This shaft centres the rotor of a direct-drive drone motor at up to 13,200 rpm. Measure upward from the lower face of the lower bearing. Two 6000 bearings, bore 10 mm, sit at 0 to 8 and 43.2 to 51.2 mm. The magnet bell is bonded on from -17.5 to 0 and bears on the lower inner ring; below it come the propeller's hub floor and a clamping plate, down to -24.5. The propeller is screwed to the bell, so no drive torque reaches the shaft, and up to 300 N of lift goes from the bell into the bearing. Something must keep the bell, about a kilogram with its propeller, from dropping out when the motor stands. A flat controller lies at 58.2 mm. Rain reaches the motor; 800 a year.

The work here is to run true, not to transmit torque. I buy hardened, ground 10 mm shafting, in stainless X46Cr13 since plain steel would rust in the rain, and leave its outside as sold, because it already fits the bearings better than I could turn it. The lathe only faces the ends, breaks them with 0.5 mm chamfers and cuts one groove.

The groove, 7 mm in diameter and 0.95 wide, starts 0.05 mm above the upper bearing. A standard 0.9 mm clip in it holds both inner rings between itself and the bell. When the motor stands, that clip carries about 10 N; in flight the lift pushes the other way and the clip is idle. Above the groove 2.5 mm of full diameter and the 0.5 mm chamfer back it up, which puts the top at 55.2 mm, 3 mm under the controller. The lower end is flush with the clamping plate, so the shaft is 79.7 mm long and centres the propeller too.

CAD program (build123d, mm):

```python
"""Motor shaft, upright. z = 0 lies 15.5 mm above the lower face of the lower bearing."""

from build123d import *

GUARD_H = 71.4
DUCT_D = 364
SPIDER_PILOT = (DUCT_D - 1, 3)
SPIDER_Z = GUARD_H / 2 - SPIDER_PILOT[1]
SHAFT_D, SHAFT_TOP, SHAFT_GROOVE_D, SHAFT_CLIP_T = 10, 39.7, 7, 0.9
BASE_PILOT_H = 3
BASE_TOP = SPIDER_Z + BASE_PILOT_H
HUB_SEAT = -33
HUB_FLOOR = 4
PLATE_T = 3
HUB_BOTTOM = HUB_SEAT - HUB_FLOOR
CLIP_PLAY = 0.05
CHAMFER = 0.5
SHAFT_END, SHAFT_GROOVE = HUB_BOTTOM - PLATE_T, BASE_TOP + CLIP_PLAY


def grooved(d, groove_d, start, clip_t):
    """The outline of a DIN 6799 groove in a shaft."""
    end = start + clip_t + CLIP_PLAY
    return [(d, start), (groove_d, start), (groove_d, end), (d, end)]


profile = [(0, SHAFT_END), (SHAFT_D - 2 * CHAMFER, SHAFT_END), (SHAFT_D, SHAFT_END + CHAMFER), *grooved(SHAFT_D, SHAFT_GROOVE_D, SHAFT_GROOVE, SHAFT_CLIP_T),
                   (SHAFT_D, SHAFT_TOP - CHAMFER), (SHAFT_D - 2 * CHAMFER, SHAFT_TOP), (0, SHAFT_TOP)]

with BuildPart() as part:
    with BuildSketch(Plane.XZ):
        with BuildLine():
            Polyline([(d / 2, z) for d, z in profile], close=True)
        make_face()
    revolve(axis=Axis.Z)

result = part.part
```
